Design the plate that carries the track on a vibratory feeder drive. It swings 0.25 mm each way, 100 times a second, so every gram counts against the 2 kg of track and ballast.

Datum: the front track hole, on the top surface, x rearward. Track screws are M5, entering 10 mm at most: x 0, 46, 92 and 138 on the centre line, and x 28 and 120 at y ±15. Two spring packs, 36 mm wide and leaning 13° rearward going up, bear at x 13.7, z -22.9 and x 143.3, z -22.2; each has two M5 screws 19 mm apart, entering 9 mm, and a clamp reaching 7 mm above them. The armature's bracket bolts up against z -33 with two M5 at x 29.6, 33 mm apart. The armature's back must be set square at x 42.6, up to z -14. It takes a 50 N rearward pull. Keep x 42.6 to 120 free below z -14 for the magnet. Side plates stand 47 mm apart. An earth lug needs an M4 at x 133, y -16, from below. Yearly need: 1,500.

Low mass decides the material: in aluminium 6061-T6 this plate weighs about 0.31 kg, in steel 0.89 kg. It is milled from bar and anodised, with the earth point left bare.

The top is 10 mm thick. Two lugs hang 23 mm below it, the front one for the spring seat and the armature's bracket, the rear one for the other seat and the earth screw. The pocket between them is open at both sides, so a cutter passes straight through. Its front wall lies at x 42.6 and sets the armature square. The ceiling at z -10 leaves 4 mm above the magnet.

Each end's underside is cut square to its seat, 12 mm above the screws, so it clears the clamp by 5 mm. At the front this makes a nose that thins to about 5 mm. The 45 mm width leaves 1 mm to each side plate. Seat threads are 12.5 mm deep, which lets 9 mm of screw bear in soft metal.

The part in FreeCAD (millimetres):

```python
"""Top plate, placed as in the whole drive: the brief's datum, the front track hole on the top surface, is at x 20, y 0, z 108 here."""

from math import cos, radians, sin
import FreeCAD as App
import Part
from FreeCAD import Vector

M4 = (4, 3.3)
M5 = (5, 4.2)
RUN_OUT, MOUTH = 2.5, 0.3  # drilled beyond a thread; countersunk beyond it
DEEP_TAP = 12.5
EDGE, ROOT_R = 0.5, 2
FRONT, REAR = ENDS = SIDES = (-1, 1)
LEAN = 13
LEAF_X, LEAF_Z = {FRONT: 14.5, REAR: 147}, 8.5  # the main leaf's inner face, at its bottom row of screws
ROWS = (0, 27, 79)  # base, beam and top plate, along the leaf
LEAF_PITCH = 19
CLAMP_T = 1.5
BASE_W = 75
TOP_X, TOP_Z, TOP_L, TOP_W, TOP_T = 8.5, 108, 162, 45, 10
LUG_Z, NOSE_RISE = 75, 12  # the underside of each end lies square to its seat, so far above the screws
POCKET_END = 147  # of the room for the magnet
TRACK_HOLES = [(20 + 46 * i, 0) for i in range(4)] + [(x, 15 * s) for x in (140, 48) for s in SIDES]  # M5, screws enter 10 at most
GAP = 0.9
MOUNT_X = 114.5
MOUNT_T = 10
LEG = 5.5
CORE_WINDOW = 12
CORE_L = 38
CORE_H, POLE_X = 4 * LEG + 2 * CORE_WINDOW, MOUNT_X - MOUNT_T / 2 - CORE_L
ARMATURE_T = 8
ANGLE_HOLE = 13
ANGLE_PITCH = 33
ANGLE_X = POLE_X - GAP - ARMATURE_T  # the armature's back, which the front wall of the top plate's pocket sets square
TOP_EARTH_X = 153
TOP_EARTH_Y = -16
EARTH_TAP = 8.5
THROW = radians(LEAN)
SWING = Vector(cos(THROW), 0, -sin(THROW))


def seat(end, row=0):
    """A spring seat, one spacer behind the leaf: y runs up the leaf, z points away from the drive."""
    origin = Vector(LEAF_X[end] + ROWS[row] * sin(THROW), 0, LEAF_Z + ROWS[row] * cos(THROW))
    normal = SWING * end
    turn = App.Rotation(Vector(0, end, 0), Vector(sin(THROW), 0, cos(THROW)), normal, "ZXY")
    return App.Placement(origin - normal * CLAMP_T, turn)


def seat_holes(row, ends=ENDS):
    return [seat(end, row) * App.Placement(Vector(s * LEAF_PITCH / 2, 0, 0), App.Rotation()) for end in ends for s in SIDES]


UPWARD = App.Rotation(Vector(1, 0, 0), 180)
BRACKET_HOLES = [App.Placement(Vector(ANGLE_X - ANGLE_HOLE, s * ANGLE_PITCH / 2, LUG_Z), UPWARD) for s in SIDES]
TOP_EARTH = App.Placement(Vector(TOP_EARTH_X, TOP_EARTH_Y, LUG_Z), UPWARD)


def tapped(thread, depth):
    """The room of a tapped hole, from z = 0 down."""
    bore = Part.makeCylinder(thread[0] / 2, depth, Vector(0, 0, -depth))
    drilled = Part.makeCylinder(thread[1] / 2, depth + RUN_OUT, Vector(0, 0, -depth - RUN_OUT))
    mouth = Part.makeCone(thread[0] / 2, thread[0] / 2 + MOUTH, MOUTH, Vector(0, 0, -MOUTH))
    return bore.multiFuse([drilled, mouth]).removeSplitter()


hole, earth_hole = tapped(M5, DEEP_TAP), tapped(M4, EARTH_TAP)

top = Part.makeBox(TOP_L, TOP_W, TOP_Z - LUG_Z, Vector(TOP_X, -TOP_W / 2, LUG_Z))
top = top.makeChamfer(EDGE, [e for e in top.Edges if e.BoundBox.ZLength > EDGE])
top = top.makeChamfer(EDGE, [e for e in top.Edges if e.BoundBox.ZMin > TOP_Z - EDGE])

pocket = Part.makeBox(POCKET_END - ANGLE_X, 2 * TOP_W, CORE_H, Vector(ANGLE_X, -TOP_W, TOP_Z - TOP_T - CORE_H))
pocket = pocket.makeFillet(ROOT_R, [e for e in pocket.Edges if e.BoundBox.YLength > TOP_W])
behind = Part.makeBox(BASE_W, BASE_W, BASE_W, Vector(-BASE_W / 2, NOSE_RISE - BASE_W, 0))
top = top.cut([pocket] + [behind.transformed(seat(end, 2).toMatrix()) for end in ENDS])

track_holes = [App.Placement(Vector(x, y, TOP_Z), App.Rotation()) for x, y in TRACK_HOLES]
holes = [hole.transformed(place.toMatrix()) for place in seat_holes(2) + BRACKET_HOLES + track_holes]
holes.append(earth_hole.transformed(TOP_EARTH.toMatrix()))

result = top.cut(holes).removeSplitter()
Part.show(result)
```
